We need the body of a hand valve through which helium, at up to 26 bar, is topped up. Datum: the front panel's inner face, on the valve's axis.

- Panel: 4.2 mm thick, hole 12.4. Behind it a 3 mm plate with a hexagonal opening, 23.0 across flats, must stop the body turning.
- In front: an M12 x 1 panel nut, 6 thick, then an M12 x 1 gland nut whose floor lies 19 forward.
- Stem: shank 5, thread M6 x 0.75 lying 4.5 to 13.75 forward when shut, opened by three turns. Its nose is 4 across with a 60° cone, which measures 2.5 across at 14 behind the datum when shut.
- Packing: washer 7.3 x 1, then an O-ring 5 x 1.5.
- Tubes of 6.35: the outlet on the axis ends 23 behind; the inlet, from below, lies 9 behind and ends 5.1 from the axis.

Make 400 a year.

The body must hold a seat, a thread and a packing on one axis, so all three are cut in one chucking. Free-cutting brass suits that and brazes well to copper tube. Hexagon bar of 22.2 mm fits the anti-turn opening without milling.

The inlet enters ahead of the seat and the outlet leaves behind it. The cone closes on the edge of a 2.5 mm hole, where 26 bar push back with only 13 N. A 5.3 mm chamber clears the 4 mm nose and is also the bore for the M6 thread. That thread runs from 3 to 16 mm forward, so the stem stays fully engaged through its 2.25 mm of travel.

The packing bore is 7.4 mm. It leaves 1.2 mm beside the shank for a 1.5 mm cord, a squeeze of 20%. The body reaches 32 mm back, which gives the outlet tube a 9 mm socket; the inlet's is 6 mm deep.

The model, in CadQuery:

```python
"""Refill valve body."""

import math
import cadquery as cq

QUARTER = 6.35  # tube, outside
SOCKET = 9
SHORT_SOCKET = 6
SOCKET_D = {QUARTER: 6.5}
REFILL_HEX, REFILL_PORT_Z, REFILL_PORT_D = 22.225, -9, 3
VALVE_BODY_L = 32
VALVE_NECK = (12, 1)
VALVE_NECK_L = 19
PACKING_D = 7.4
PACKING_Z = 16
STEM_THREAD = (6, 0.75)
VALVE_THREAD_FROM = 3
VALVE_CHAMBER_D, VALVE_SEAT_D, VALVE_SEAT_Z = 5.3, 2.5, -14


def disc(d, z0, z1):
    return cq.Workplane("XY", origin=(0, 0, z0)).circle(d / 2).extrude(z1 - z0)


def turn(profile):
    """Revolves a closed profile of (radius, z) about the z axis."""
    return cq.Workplane("XZ").polyline(profile).close().revolve(360, (0, 0, 0), (0, 1, 0))


def hexagon(flats, z0, z1):
    """A hexagon whose corners are turned off at 30 degrees."""
    r, drop = flats / 2, min(flats / 10 * math.tan(math.radians(30)), (z1 - z0) / 3)
    corners = flats / math.cos(math.radians(30))
    prism = cq.Workplane("XY", origin=(0, 0, z0)).polygon(6, corners).extrude(z1 - z0)
    return prism.intersect(
        turn([(0, z0), (0.98 * r, z0), (1.18 * r, z0 + drop), (1.18 * r, z1 - drop), (0.98 * r, z1), (0, z1)])
    )


def male_thread(thread, shoulder, tip):
    """A plain thread with its relief at the shoulder and a chamfer at the tip."""
    r, pitch, way = thread[0] / 2, thread[1], math.copysign(1, tip - shoulder)
    root, relief = r - 0.7 * pitch, shoulder + way * 1.5 * pitch
    return turn([(0, shoulder), (root, shoulder), (root, relief), (r, relief), (r, tip - way * 0.7 * pitch), (root, tip), (0, tip)])


def refill_side_port():
    face = cq.Workplane("XZ", origin=(0, -REFILL_HEX / 2, REFILL_PORT_Z))
    socket = face.circle(SOCKET_D[QUARTER] / 2).extrude(-SHORT_SOCKET)
    port = face.circle(REFILL_PORT_D / 2).extrude(-REFILL_HEX / 2)
    return socket.union(port)


body = (
    hexagon(REFILL_HEX, -VALVE_BODY_L, 0)
    .union(male_thread(VALVE_NECK, 0, VALVE_NECK_L))
    .cut(disc(PACKING_D, PACKING_Z, VALVE_NECK_L))
    .cut(disc(STEM_THREAD[0], VALVE_THREAD_FROM, PACKING_Z))
    .cut(disc(VALVE_CHAMBER_D, VALVE_SEAT_Z, VALVE_THREAD_FROM))
    .cut(disc(VALVE_SEAT_D, -VALVE_BODY_L, VALVE_SEAT_Z))
    .cut(disc(SOCKET_D[QUARTER], -VALVE_BODY_L, -VALVE_BODY_L + SOCKET))
    .cut(refill_side_port())
)

result = body
```
